The terminal box on a 90 V brushed DC motor is closed by a flat lid. This part seals the joint between the box's cast rim and that lid.

- Rim, measured from its centre: 52 x 70 mm outside with 5 mm corner radii, and 3 mm wide.
- At (-20.5, -29.5) and (20.5, 29.5) mm the rim widens into solid corners, 11 x 11 mm from the outer edges. An M4 lid screw passes through the joint at each.
- The lid is flat, rigid sheet of the same outline.
- Leave at least 42 x 60 mm open for wiring, apart from the two screw corners.
- Keep out dust, indoors and dry, in air up to 40 °C. The lid comes off for wiring and must seal again.
- A lead passage joins the box to the motor. Silicone is barred, because its vapour wears the brushes.
- 3,000 a year.

Dust is all this joint has to stop, so a flat frame of soft rubber is enough. I choose 1 mm NBR sheet: it springs back when the lid is removed, and it contains no silicone to harm the brushes. A steel-rule die cuts the outline, window and holes from sheet, which suits 3,000 a year.

The outside follows the rim, 52 x 70 mm with 5 mm corners. The frame is 4 mm wide on a 3 mm rim. The spare 1 mm hangs inside, so a side that shifts a little outward still covers the full rim. The window is 44 x 62 mm, which leaves the wiring space free.

Two corners widen to 11 mm pads like those of the box. Each has a 4.5 mm hole for its M4 screw, with 3.25 mm of rubber left to the pad's straight edges. I plan on 0.15 mm of squeeze at the screws, or 15%. The two corners without screws get less.

The model, in CadQuery:

```python
"""Box gasket."""

import cadquery as cq

UNC, PIPE = 9.525, 13.157  # 3/8-16 and R1/4
CLEAR = {3: 3.4, 4: 4.5, 6: 6.6, UNC: 10.5, PIPE: 13.5}
LID_R = 5
LID_INSET = 5.5
RUBBER_T = 1
BOX = (52, 70)
BOX_WALL = 3


def lid_screws(size):
    return [(s * (size[0] / 2 - LID_INSET), s * (size[1] / 2 - LID_INSET)) for s in (-1, 1)]


def port_window(size, wall, thickness):
    """The opening under a lid, with a boss left in two corners."""
    bosses = (
        cq.Workplane("XY")
        .pushPoints([(s * size[0] / 2, s * size[1] / 2) for s in (-1, 1)])
        .rect(4 * LID_INSET, 4 * LID_INSET)
        .extrude(thickness)
    )
    return (
        cq.Workplane("XY")
        .rect(size[0] - 2 * wall, size[1] - 2 * wall)
        .extrude(thickness)
        .cut(bosses)
        .edges("|Z")
        .fillet(2.5)
    )


size = BOX
thickness = RUBBER_T
rim = BOX_WALL + 1

lid = (
    cq.Workplane("XY")
    .rect(*size)
    .extrude(thickness)
    .edges("|Z")
    .fillet(LID_R)
    .faces(">Z")
    .workplane(origin=(0, 0, thickness))
    .pushPoints(lid_screws(size))
    .hole(CLEAR[4])
    .cut(port_window(size, rim, thickness))
)

result = lid
```
